Needed: 6,000,000 a year of a small contact that connects an unstripped telephone wire to a circuit board when the wire is punched into it. Heights are in mm above the board.

- Wire: solid copper, 0.40 to 0.64, stopping with its centre at about 10.15. The joint must stay gas-tight without solder.
- Plastic block around it: a well from the top down to 7.4, at least 0.89 wide and 2.74 long; below that a slit 0.45 x 1.6, down to 4.6; then open room to the board.
- The contact is pushed in from above and must stay put until it is soldered. Afterwards it has to keep the block on the board when the tool is pulled away.
- Board: 1.6 thick, hole 1.1, with 1 free beneath.
- Current: 1.5 A. Wire funnels in the block begin at 13.7, and the contact must stay below them.

The joint depends on jaws stiffer than the wire. Phosphor bronze strip 0.4 thick, tinned, gives springy jaws that also solder well. A progressive die cuts the blade flat, with no bends, and it isn't tumbled, so the jaws stay sharp.

The slot is 0.32 wide: narrower than the thinnest copper, and 0.8 of the strip's thickness, which a punch can still cut. Its root is at 8.9, only 1.25 below the wire. Each jaw is 1.19 wide, so 45 N bends it at 45 x 1.25 / 0.094 = 600 MPa. A mouth 1.4 wide leads the wire in.

The head is 2.7 wide and seats on the slit's top at 7.4; once the tail is soldered, it holds the block down. Until then, barbs 1.8 wide bite into the 1.6 slit. The shank, 1.5 wide, stands on the board, and a tail 0.8 wide passes through the hole and 0.8 beyond.

The model, in FreeCAD:

```python
"""Terminal blade. Origin: the middle of the shank's foot, which stands on the board."""

import FreeCAD as App
import Part
from FreeCAD import Vector

EDGE_R = 0.25
LAND = 0.4
BOARD_T = 1.6
TAIL_L = BOARD_T + 0.8
GRIP_Z1 = 7.4
BLADE_T, BLADE_W, BLADE_H, SHANK_W, TAIL_W, BLADE_R = 0.4, 2.7, 11.9, 1.5, 0.8, 0.15
JAW_SLOT, JAW_ROOT_Z, MOUTH_W, MOUTH_D = 0.32, 8.9, 1.4, 0.9  # short jaws press 45 N, so that it is the wire that gives
BARB_W, BARB_Z, BARB_RAMP = 1.8, 5.6, 0.8


def blade_outline():
    """Corners of a blade without its slot, as (across, up): tail, barbed shank, head and mouth."""
    shank, barb, head = SHANK_W / 2, BARB_W / 2, BLADE_W / 2
    side = [(TAIL_W / 2, -TAIL_L), (TAIL_W / 2, 0), (shank, 0),
            (shank, BARB_Z - BARB_RAMP), (barb, BARB_Z), (barb, BARB_Z + LAND), (shank, BARB_Z + LAND + EDGE_R),
            (shank, GRIP_Z1), (head, GRIP_Z1), (head, BLADE_H), (MOUTH_W / 2, BLADE_H),
            (JAW_SLOT / 2, BLADE_H - MOUTH_D)]
    return side + [(-u, v) for u, v in reversed(side)]


points = [Vector(-BLADE_T / 2, u, v) for u, v in blade_outline()]
blade = Part.Face(Part.makePolygon(points + points[:1])).extrude(Vector(BLADE_T, 0, 0))

# every corner is rounded but the two where the mouth runs into the slot
corners = [e for e in blade.Edges
           if e.BoundBox.XLength > BLADE_T / 2
           and abs(e.CenterOfMass.z - (BLADE_H - MOUTH_D)) > 0.01]
blade = blade.makeFillet(BLADE_R, corners)

x, r = -BLADE_T / 2, JAW_SLOT / 2
root = Part.Arc(Vector(x, -r, JAW_ROOT_Z + r), Vector(x, 0, JAW_ROOT_Z), Vector(x, r, JAW_ROOT_Z + r))
sides = Part.makePolygon([Vector(x, r, JAW_ROOT_Z + r), Vector(x, r, BLADE_H),
                          Vector(x, -r, BLADE_H), Vector(x, -r, JAW_ROOT_Z + r)])
slot = Part.Face(Part.Wire([root.toShape()] + sides.Edges)).extrude(Vector(BLADE_T, 0, 0))

result = blade.cut(slot)
Part.show(result)
```
